- The bottom of a wheeled cabinet for a laser, 220 kg in all, pushed over workshop thresholds.
- Datum: the middle of the door's outer face; y runs to the back.
- Side walls: 2 mm sheet, inner faces at x = ±270, from y = 22. Back sheet: inner face at y = 1,188.
- Four casters at (±205, 62) and (±205, 1,040), each with four M6 screws, 60 x 44 mm apart, from below.
- Chiller, 68 kg: M6 screws from above at (±232, 436) and (±232, 1,136).
- Door: 18 mm deep, hanging in front of the walls. It turns on a 5 mm pin at (−258, 10), which this piece holds, and clears it by 1 mm.
- Needed: 120 a year.

On a threshold two casters may carry everything: 220 × 9.81 / 2 = 1,080 N each, 65 mm in from the wall. That bends a strip of about 120 mm by 70 N m. Sheet of 3 mm would see some 390 MPa and yield; 6 mm plate sees under 100. So I take 6 mm S235, laser cut and welded between the walls, with no folds.

The thickness pays twice. It gives the M6 screws a full diameter of thread, so the 16 caster screws and the chiller's four need no nuts that nobody could reach.

The front edge stops at y = 22, level with the walls. Only a tongue, 24 mm wide, runs forward under the door's corner to hold the pivot pin, in a hole 0.03 mm tight. Threads and pin hole come from one jig, because the laser alone wouldn't hold that fit.

The part in build123d (millimetres):

```python
"""Cabinet floor; x and y from the middle of the door's outer face, z up from the plate's underside."""

from build123d import *

def corners(wide, high):
    """Centres of a rectangular pattern of four."""
    return [(i * wide / 2, j * high / 2) for i in (-1, 1) for j in (-1, 1)]


GRIP = 0.03  # of the pressed pivot pin
CENTRE = [(0, 0)]
CAB_W = 544
CAB_D = 1190
SHEET = 2
FLOOR_T = 6
CAB_IN = CAB_W - 2 * SHEET
CAB_FRONT = 22
CASTERS, CASTER_BOLTS = [(x, y) for x in (-205, 205) for y in (62, 1040)], corners(60, 44)
PIVOT = (-258, 10)
PIVOT_D = 5
TAB = (24, 44, 4)
CHILLER = (440, 780, 400)
EXHAUST_SEAL = (16, 12)
CHILLER_Y = CAB_D - SHEET - EXHAUST_SEAL[1] - CHILLER[1] / 2
WAYS = {"+X": (1, 0, 0), "-X": (-1, 0, 0), "+Y": (0, 1, 0), "-Y": (0, -1, 0), "+Z": (0, 0, 1), "-Z": (0, 0, -1)}


def at(way, x=0, y=0, z=0):
    """The work plane through a point that looks that way."""
    return Plane((x, y, z), x_dir=(0, 1, 0) if way[1] == "X" else (1, 0, 0), z_dir=WAYS[way])


def outline(points, plane=Plane.XY, radius=0):
    """A closed polygon, its corners rounded."""
    area = sum(a[0] * b[1] - a[1] * b[0] for a, b in zip(points, points[1:] + points[:1]))
    with BuildSketch(plane) as sketch:
        Polygon(*(points if area > 0 else points[::-1]), align=None)
        if radius:
            fillet(sketch.vertices(), radius)
    return sketch.sketch


def shifted(spots, x, y):
    return [(a + x, b + y) for a, b in spots]


def sunk(plane, spots, steps):
    """Round cuts into a face; steps is their (radius, depth) contour."""
    contour = [(0, 0), *steps, (0, steps[-1][1])]
    cutter = Solid.revolve(Face(Wire.make_polygon([(r, 0, -depth) for r, depth in contour])), 360, Axis.Z)
    add([cutter.moved(plane.location * Pos(*spot)) for spot in spots], mode=Mode.SUBTRACT)


def bored(plane, d, depth, spots=CENTRE, lead=0):
    """Flat-bottomed or through bores, with a lead-in chamfer."""
    sunk(plane, spots, ([(d / 2 + lead, 0)] if lead else []) + [(d / 2, lead), (d / 2, depth)])


def unit_bolts(size, y):
    """Centres of the four screws that hold down a unit whose middle is at y."""
    return shifted(corners(size[0] + 24, size[1] - 80), 0, y)


with BuildPart() as floor:
    half, tab = CAB_IN / 2, TAB[0] - CAB_IN / 2
    extrude(outline([(-half, 0), (tab, 0), (tab, CAB_FRONT), (half, CAB_FRONT), (half, CAB_D - SHEET), (-half, CAB_D - SHEET)]), FLOOR_T)
    top = at("+Z", z=FLOOR_T)
    bored(top, 6, FLOOR_T, [p for caster in CASTERS for p in shifted(CASTER_BOLTS, *caster)] + unit_bolts(CHILLER, CHILLER_Y))
    bored(top, PIVOT_D - GRIP, FLOOR_T, [PIVOT])

result = floor.part
```
